Needed: 120,000 a year, two for each toy motor cube. The cube senses nearby objects with an infrared lamp and a receiver on its circuit board. Each looks out through its own hole in the cover, and this part closes that hole.

Datum: the cover's inner face, at the hole's centre.

- Cover 1.5 mm thick; hole 3.6 mm, with a 0.3 mm lead-in at the inner face.
- Board surface 3.0 mm below the datum, with the lamp or receiver under the hole. Leave 3.4 mm free around it along the line toward the side wall.
- Side wall 3.7 mm from the centre. At right angles to that line, a light screen between the two holes stands 2.05 mm from the centre.
- Passes infrared, hides the electronics.
- A child's finger must not push it in, and it must stay in the cover while this is turned over for assembly.

Polycarbonate can be dyed to look dark and still pass infrared, and it stands a poke from a finger. At this number it is injection moulded.

A 3.62 mm plug fills the hole to the cover's full 1.5 mm. Four small crush ribs stand 0.1 mm into the hole's wall, so the window holds by itself during assembly although hole and plug vary a little. The plug's front edge has a 0.2 mm chamfer to start it.

Behind it a base of 6.4 x 3.7 x 1 mm stops against the cover, so the window cannot come out forwards. The base is narrow toward the light screen and long toward the side wall, where there is room.

Two 1.2 mm legs, 4.8 mm apart, stand astride the lamp or receiver and leave 3.6 mm between them. They end 0.2 mm above the board. A hard push therefore moves the window only that far before the board carries it.

The part in FreeCAD (millimetres):

```python
"""Sensor window."""

import FreeCAD as App
import Part
from FreeCAD import Vector

CRUSH, CRUSH_W = 0.1, 0.4  # crush ribs, on what the factory presses once, stand 0.1 into their mate
SLIP = 0.1  # clearance of a crush rib's crest from the hole's wall, where the rib has run out
SNUG = 0.02  # interference of a pressed moulding, between its crush ribs
PLAY = 0.2  # gap between the legs and the board, and the plug's chamfer
LEAD = 0.3  # a crush rib runs out over twice this length
EDGE = 38
WALL = 1.5
HALF = EDGE / 2
INNER = HALF - WALL
EYE_D = 3.6
EYE_BASE = (6.4, 3.7)
EYE_BASE_T = 1
EYE_LEG = 1.2
EYE_LEG_PITCH = 4.8
BOARD_Z = 14.5


def crush_rib(length):
    """A V-shaped rib whose crest is the z axis and points to +x; it runs out toward its top."""
    run_out = 2 * LEAD
    sections = []
    for z, back in ((0, 0), (length - run_out, 0), (length, CRUSH + SLIP)):
        crest = Vector(-back, 0, z)
        sections.append(Part.makePolygon([
            crest,
            crest + Vector(-CRUSH_W, CRUSH_W, 0),
            crest + Vector(-2 * CRUSH_W, 0, 0),
            crest + Vector(-CRUSH_W, -CRUSH_W, 0),
            crest,
        ]))
    return Part.makeLoft(sections, True, True)


def make_sensor_window():
    """It is pressed into one hole of the cover, and stands astride its lamp or receiver on the board."""
    plug = Part.makeCylinder((EYE_D + SNUG) / 2, WALL)
    plug = plug.makeChamfer(PLAY, [e for e in plug.Edges if e.CenterOfMass.z > WALL - 0.01])

    rib = crush_rib(WALL - PLAY).translated(Vector(EYE_D / 2 + CRUSH, 0, 0))
    ribs = [rib.rotated(Vector(0, 0, 0), Vector(0, 0, 1), angle) for angle in (45, 135, 225, 315)]

    length, width = EYE_BASE
    base = Part.makeBox(length, width, EYE_BASE_T, Vector(-length / 2, -width / 2, -EYE_BASE_T))
    base = base.makeFillet(EYE_LEG / 2, [e for e in base.Edges if e.BoundBox.ZLength > EYE_BASE_T / 2])

    leg_length = INNER - BOARD_Z - PLAY
    legs = [
        Part.makeCylinder(EYE_LEG / 2, leg_length, Vector(x, 0, -leg_length))
        for x in (-EYE_LEG_PITCH / 2, EYE_LEG_PITCH / 2)
    ]
    return plug.multiFuse(ribs + [base] + legs).removeSplitter()


result = make_sensor_window()
Part.show(result)
```
